A mower's blade motor sits in a cup above a spinning disc, and a rubber bellows seals the cup to the body. We need a cover between disc and bellows that keeps clippings and stones off the rubber and also clamps its lower flange.

Heights are from the blades' underside, radii from the spindle. The cup's floor is at 23 mm, with a nose of 10.6 mm radius reaching down to 18 mm. Six M4 holes lie on a 36 mm circle: three are free for you, the three between them hold 8 mm screw heads. The bellows' flange starts at 24.5 mm radius and must be pressed to 1 mm. The disc's bosses are 8.4 mm up at 60 mm radius, its hub up to 17 mm within 7.5 mm radius and up to 15.5 mm from there to 18 mm; the blades, 0.6 mm thick, sweep 80 mm.

A guard with an 85 mm radius opening has to pass over everything. 3000 rpm, wet sap. 40,000 a year.

It is a shallow dish, 2.5 mm thick and 82 mm in radius. That covers the blade circle and still leaves 3 mm inside the guard's opening. I mould it in glass-filled nylon, which takes stones and stays flat under its screws.

The middle settles the clamping. A raised land, up to 23.5 mm radius, sits hard against the cup, and outside it the surface lies 1 mm lower. The screws pull plastic on plastic, while the rubber gets exactly its 1 mm however hard they are tightened.

Three 4.4 mm holes take the screws, whose 3.1 mm high heads end at 16.4 mm, 0.9 mm above the outer part of the disc's hub. Three of 9 mm clear the heads between them, and a 22.4 mm hole passes the cup's nose.

From there the roof slopes down to a short skirt that ends 5.8 mm above the blades' underside. The blades pass below it with 5.2 mm to spare, and the disc's bosses keep about 7 mm from the roof. All walls draw along the axis.

CAD program (build123d, mm):

```python
"""Blade shield."""

import math
from build123d import *

DRAFT = 1
SHIELD_R = 82
CUP_FOOT = 23
MOTOR_PCD = 36
SQUEEZED = 1


def outward(points, closed=True):
    """For each corner of an anticlockwise outline, the way that moves its sides out by 1."""
    flat, n = [Vector(p[0], p[1]) for p in points], len(points)
    sides = [(flat[(i + 1) % n] - flat[i]).normalized().cross(Vector(0, 0, 1)) for i in range(n if closed else n - 1)]
    pairs = zip([sides[-1 if closed else 0], *sides], sides if closed else [*sides, sides[-1]])
    return [(a + b) / (1 + a.dot(b)) for a, b in pairs]


def outline(corners, z=0.0, grow=0.0):
    """A closed wire through corners (x, y, radius) at height z, moved out by grow."""
    if sum(a[0] * b[1] - a[1] * b[0] for a, b in zip(corners, [*corners[1:], corners[0]])) < 0:
        corners = corners[::-1]
    spots, n, runs = [Vector(c[0], c[1], z) + way * grow for c, way in zip(corners, outward(corners))], len(corners), []
    for i, (c, p) in enumerate(zip(corners, spots)):
        a, b = (spots[i - 1] - p).normalized(), (spots[(i + 1) % n] - p).normalized()
        if len(c) < 3 or not c[2]:
            runs.append([p])
            continue
        r, half = max(c[2] + (grow if a.cross(b).Z < 0 else -grow), 0.3), math.acos(a.dot(b)) / 2
        runs.append([p + a * (r / math.tan(half)), p + (a + b).normalized() * (r / math.sin(half) - r), p + b * (r / math.tan(half))])
    edges = []
    for run, after in zip(runs, [*runs[1:], runs[0]]):
        edges += [Edge.make_three_point_arc(*run)] if len(run) == 3 else []
        edges += [Edge.make_line(run[-1], after[0])] if (run[-1] - after[0]).length > 1e-5 else []
    return Wire(edges)


def lean(height, draft=DRAFT):
    return abs(height) * math.tan(math.radians(draft))


def peg(x, y, d, z0, z1, draft=DRAFT, at=Plane.XY):
    """A round boss or core pin of diameter d at z0, drawn to z1 with draft."""
    foot = Plane((x, y, z0), x_dir=(1, 0, 0), z_dir=(0, 0, z1 - z0))
    return at * (Solid.make_cone(d / 2, d / 2 - lean(z1 - z0, draft), abs(z1 - z0), foot) if draft else Solid.make_cylinder(d / 2, abs(z1 - z0), foot))


def spun(profile):
    """A solid of revolution about Z from corners (r, z, radius)."""
    return Solid.revolve(Face(Plane.XZ * outline(profile)), 360, Axis.Z)


top, r, t = CUP_FOOT - SQUEEZED, SHIELD_R, 2.5
with BuildPart() as shield:
    outer = [(11.2, CUP_FOOT), (23.5, CUP_FOOT), (23.7, top), (40, top, 10), (r - 1, 13.5, 5), (r, 5.8)]
    add(spun([*outer, (r - t, 5.8), (r - 1 - t, 13.5 - t + 0.4, 2.5), (39.7, top - t, 8), (11.4, top - t)]))
    with PolarLocations(MOTOR_PCD / 2, 3, 60):
        add(peg(0, 0, 4.4, top - t, CUP_FOOT), mode=Mode.SUBTRACT)
    with PolarLocations(MOTOR_PCD / 2, 3):
        add(peg(0, 0, 9, top - t, CUP_FOOT), mode=Mode.SUBTRACT)  # round the motor's own screws

result = shield.part
```
